Two robot pillars turn against each other with 2.1 mm between their flat faces. Something in that gap must stop them tilting and end their rotation.

- It lies on one pillar's face, 61 mm wide, and the other pillar slides over it. Leave 0.1 mm of play.
- Two screw heads, 4.5 mm across and 1.1 mm proud, stand on that face at x −24, y ±15 from the hip axis. They can keep the piece from turning.
- A hub and cable channel on the moving pillar sweep out to 23.7 mm radius.
- A lug on the moving pillar, 5 mm across at 36 mm radius, points to +X at zero. It must stop at ±155°.
- The tilting moment is 0.7 N m, dry, with no lubrication.
- 30 are needed a year.

A flat ring does both jobs, so I laser-cut it from 2 mm acetal sheet, which leaves the 0.1 mm of play and slides dry on plastic. Stock sheet can be 0.1 mm or more over its nominal thickness, which would take up all the play and bind the joint, so measure it before cutting and use only sheet of 1.95 to 2.05 mm. Holes are cut first and the outline last, while the sheet still holds the piece.

The outside is 60 mm, almost the full width of the face. A wide ring limits tilt best: 0.1 mm at 30 mm radius is 0.19°, and the 0.15 mm that the thinnest sheet leaves is 0.29°. The bore is 52 mm and clears the sweeping channel by 2.3 mm.

Two eyes with 4.7 mm holes fit over the screw heads and key the ring, so it needs no fastening of its own. The eyes are 8 mm across and reach in to 24.3 mm radius, 0.6 mm outside the channel.

A tab on the −X side reaches 38.5 mm radius. It spans 21° each way: the 25° left beyond the stop, less 4° for half the lug's width.

The part in build123d (millimetres):

```python
"""Thrust disc. Lies on one pillar's face, keyed by two screw heads. The other pillar runs on it, and that pillar's lug stops at its tab."""

from math import asin, radians, tan
from build123d import *

M2, M25 = 2, 2.5
CAP_HEADS = {M2: (3.8, 2, 1.5), M25: (4.5, 2.5, 2)}  # ISO 4762: head diameter, height, key
PLAY = 0.2
SERVO_AXES = 24
SERVO_SCREWS = 30
DISC_D = 60
DISC_BORE = 52
DISC_T = 2
DISC_EYE = 8
HIP_STOP = 155
STOP_R = 36
STOP_D = 5
SIDES = (1, -1)
SERVO_HOLES = [(-SERVO_AXES, s * SERVO_SCREWS / 2) for s in SIDES]

half = radians(180 - HIP_STOP) - asin(STOP_D / 2 / STOP_R)
with BuildPart() as disc:
    with BuildSketch():
        Circle(STOP_R + STOP_D / 2)
        Polygon((0, 0), (-DISC_D, DISC_D * tan(half)), (-DISC_D, -DISC_D * tan(half)), align=None, mode=Mode.INTERSECT)
        Circle(DISC_D / 2)
        Circle(DISC_BORE / 2, mode=Mode.SUBTRACT)
        with Locations(*SERVO_HOLES):
            Circle(DISC_EYE / 2)
            Circle((CAP_HEADS[M25][0] + PLAY) / 2, mode=Mode.SUBTRACT)
    extrude(amount=DISC_T)

result = disc.part
```
